At the wrist of a small robot arm, an end plate carries the servo that rolls the hand. Two cheeks join this plate to the forearm's sides, and you are designing the cheek. Datum: middle of its lower edge, z up. Its outer face lies on a side plate that is 36 mm wide at its end, with an M3 screw through both at z = 14. The side plate also has a 3 mm hole at z = 26, which stays open for further fittings. The end plate is 3 mm thick, lies level with the lower edge, and has a tongue 11.8 mm wide that reaches through the cheek. In some arms an M2 screw, 8 mm long, comes up through that tongue at the centre and has to find a nut in the cheek; there the side plate has a 4.5 mm hole at z = 7, for the corner of that nut. Above z = 30 the space belongs to other parts. The servo stalls at 0.18 N m, and the cheeks' middles are 21 mm apart. We use 100 a year, indoors.

Stall torque reaches each cheek as a sideways push of 0.18 / 0.021 = 9 N. The tongue presses on the side of its notch, 3 x 3 mm, with 1 MPa. Acrylic of 3 mm is enough, and it can be cemented to its neighbours over a broad face.

I make the cheek 36 mm wide, the full end of the side plate, and 22 mm high. A height of 25 mm would give a larger bonded area, but it covers the lowest 0.5 mm of the side plate's open hole, and no M3 screw passes. 22 mm leaves room for a nut on that screw too, whose corner reaches down to z = 22.8. The lower edge has a notch 12 mm wide and 3 mm deep for the tongue.

The M2 screw stands 5 mm above the end plate. A slot 2.2 mm wide runs 6 mm up from the notch, and a pocket of 1.8 x 4.1 mm crosses it 3 mm up, so the thread passes right through its nut. The nut is 4.6 mm across its corners and stands 0.8 mm out of each face; on the outside, the side plate's 4.5 mm hole takes its corner. Slot and pocket are cut in every cheek, so one shape serves all. The slot ends 3.4 mm below the 3.2 mm hole for the M3 screw. Everything is cut in one laser pass.

The part in CadQuery (millimetres):

```python
"""Wrist cheek, drawn flat: the origin is the middle of its lower edge, y is the brief's z, and the thickness runs along z.

FORE_END[1] and CHEEK_SCREW_Z are heights counted from the elbow's axis; their difference is the screw's height in the cheek.
"""

import cadquery as cq

T = 3                                   # every plate
PLAY = 0.2                              # of a tab in its slot
M3_HOLE = 3.2
NUT = {3: (5.5, 2.4), 2: (4, 1.6)}      # ISO 4032: across flats, height
NUT_PLAY = {3: 0.2, 2: 0.1}             # across the flats, in a T-slot's pocket
TAB = 12
FORE_END = (18, -123)
CHEEK_SCREW_Z = -109
CHEEK = (2 * FORE_END[0], 22)           # ends below a nut on the side plate's open hole
CHEEK_SLOT = 6
CHEEK_NUT = 3


def t_slot(depth, nut_at, d=3):
    """A screw's slot that runs along +x from an edge at x = 0, crossed by its nut's pocket."""
    flats, height = NUT[d]
    pocket = cq.Workplane("XY", origin=(nut_at, 0, 0)).box(
        height + PLAY, flats + NUT_PLAY[d], T, centered=(False, True, False)
    )
    return (
        cq.Workplane("XY", origin=(-T, 0, 0))
        .box(depth + T, d + PLAY, T, centered=(False, True, False))
        .union(pocket)
    )


result = (
    cq.Workplane("XY")
    .box(*CHEEK, T, centered=(True, False, False))
    .cut(cq.Workplane("XY").rect(TAB, 2 * T).extrude(T))
    .cut(t_slot(CHEEK_SLOT, CHEEK_NUT, 2).rotate((0, 0, 0), (0, 0, 1), 90).translate((0, T, 0)))
    .faces(">Z")
    .workplane(origin=(0, CHEEK_SCREW_Z - FORE_END[1], 0))
    .hole(M3_HOLE)
)
```
